Purpose: to hold a ball bearing's outer ring against a shoulder in a motor's rear bracket. The shaft may be pulled outward with 70 N, and the ring must not shift.

Neighbours, measured from the axis:
- Outer ring 32 mm across, with a flat face from radius 13 mm outward. It stands 1.4 mm proud of the bracket's hub.
- The bracket has four 3.4 mm holes at radius 20 mm, at 45° and every 90° on. M3 screws come through them from the far side and are tightened to 0.5 N m.
- The inner ring and a 16.5 mm shaft collar turn inside.
- A connector stands 21.2 mm from the axis at 0°. Elsewhere, wires pass outside radius 25.5 mm.
- Up to 3.5 mm is free in front of the ring's face.

The plate goes onto the shaft before the bearing does. Yearly need: 6,000.

The screws come from the far side, so the plate carries the threads itself and needs no loose nuts. Four millimetres of S355 give an M3 screw enough thread, and the blank is stamped, then zinc plated.

A round plate with holes at radius 20 mm would reach past 21.2 mm and hit the connector. A 38 mm square with its corners toward the screws reaches only 19 mm at the sides, and 24.8 mm at the rounded corners, inside the wires.

A turned recess, 1 mm deep and 32.2 mm wide, centres the plate on the ring. The ring stands 1.4 mm proud, so 0.4 mm stays open to the hub and all the clamping force goes into the ring. The 26 mm bore clears the turning parts.

At 0.5 N m each screw pulls about 830 N. The four pull 4.6 mm outside the edge where the plate rests, which bends it with 4 × 830 × 4.6 / 2π = 2,430 N mm. In a section 6 mm wide and 3 mm thick that is about 270 MPa, below the 355 MPa yield.

CAD program (build123d, mm):

```python
"""Bearing plate. Its recess centres it on the rear bearing's outer ring, which it draws against the bracket's shoulder."""

from build123d import *

LUG_ANGLE = 45
REAR_BEARING = (12, 32, 10)  # 6201, fixed
RETAINER_W, RETAINER_R, RETAINER_BORE, RETAINER_T = 38, 5, 26, 4  # bearing plate
RETAINER_RECESS, RETAINER_PLAY = 1, 0.2  # it centres on the outer ring
RETAINER_SCREW_R = 20

with BuildPart() as plate:
    with BuildSketch():
        RectangleRounded(RETAINER_W, RETAINER_W, RETAINER_R)
    extrude(amount=RETAINER_T)
    with Locations((0, 0, RETAINER_T)):
        CounterBoreHole(RETAINER_BORE / 2, (REAR_BEARING[1] + RETAINER_PLAY) / 2, RETAINER_RECESS)
    with PolarLocations(RETAINER_SCREW_R, 4, LUG_ANGLE):
        Hole(3 / 2)

result = plate.part
```
